Inside a soft grip pad sits a stiff core that passes the clamping force to the carrier. The origin is the pad's centre, x along its 35 mm side.

The core must:
- carry silicone bonded on and round it, 35 x 30 mm outside with 5 mm corners, at least 1 mm thick at the rim, and stand the moulding heat;
- hold two pressed pins of 4.03 mm at x = 0, y = ±5, square to its face, with heads on the upper side;
- hold an M2 x 3 set screw at x = −11.9, y = 2.75, which presses a switch and is adjusted from above;
- land on two posts of 7.2 mm round the pins, and seat a spring of 8.6 mm outside diameter round each;
- stay flat with 66 N on a corner stud at x = 14, y = 12.25.

Core and silicone together are 5.4 mm high. Quantity is 3,000 a year.

A flat core with three holes suits laser-cut sheet, and needs no press tool. Stainless 304 stands the moulding heat and doesn't rust where the silicone leaves it bare.

The outline is 33 x 28 mm with 4 mm corners. That leaves an even 1 mm of silicone round the rim.

At 2.66 mm the sheet gives the set screw about five turns of M2 thread and the pins a seat long enough to stay square. Strength is no issue: the corner load acts 12.2 mm beyond the nearest post, and 66 × 12.2 / 37 mm³ is 22 MPa. What remains of the 5.4 mm goes to the silicone.

The pin seats are reamed to 4 mm and the M2 hole is tapped in one jig, so pins and screw keep their places. A 0.3 mm countersink on top of each seat leads the pin in.

CAD program (build123d, mm):

```python
"""Pad plate. Its origin is on the axis of the cylinder's rod: the pad's centre lies at x = -9.5, y = 0, and the underside is z = 0."""

from build123d import *

LEAD_IN = 0.3
M2 = 2
BODY_W = 17
SWITCH_W = 6.4
PLUNGER_Y = 2.75
HEAD_INSET = 0.5  # the pad's +x end lies this far inside the side of the cylinder body, which is BODY_W wide
CARRIER_X0 = -25
CARRIER_X1 = BODY_W / 2 - HEAD_INSET
SWITCH_SUNK = 0.4
SWITCH_FACE_X = CARRIER_X0 + SWITCH_SUNK
SWITCH_X = SWITCH_FACE_X + SWITCH_W / 2
PAD_L = 35
PAD_W = 30
PAD_R = 5
PAD_X = CARRIER_X1 - PAD_L / 2
PAD_WALL = 1
PLATE_T = 2.66
PLATE_L, PLATE_W, PLATE_R = PAD_L - 2 * PAD_WALL, PAD_W - 2 * PAD_WALL, PAD_R - PAD_WALL
GUIDE_PITCH = 10
GUIDES = [(PAD_X, side * GUIDE_PITCH / 2) for side in (-1, 1)]
PIN_D = 4

with BuildPart() as plate:
    with BuildSketch():
        with Locations((PAD_X, 0)):
            RectangleRounded(PLATE_L, PLATE_W, PLATE_R)
    extrude(amount=PLATE_T)
    with Locations(*[(x, y, PLATE_T) for x, y in GUIDES]):
        CounterSinkHole(PIN_D / 2, PIN_D / 2 + LEAD_IN, PLATE_T, 90)
    with Locations((SWITCH_X, PLUNGER_Y)):
        Hole(M2 / 2)

result = plate.part
```
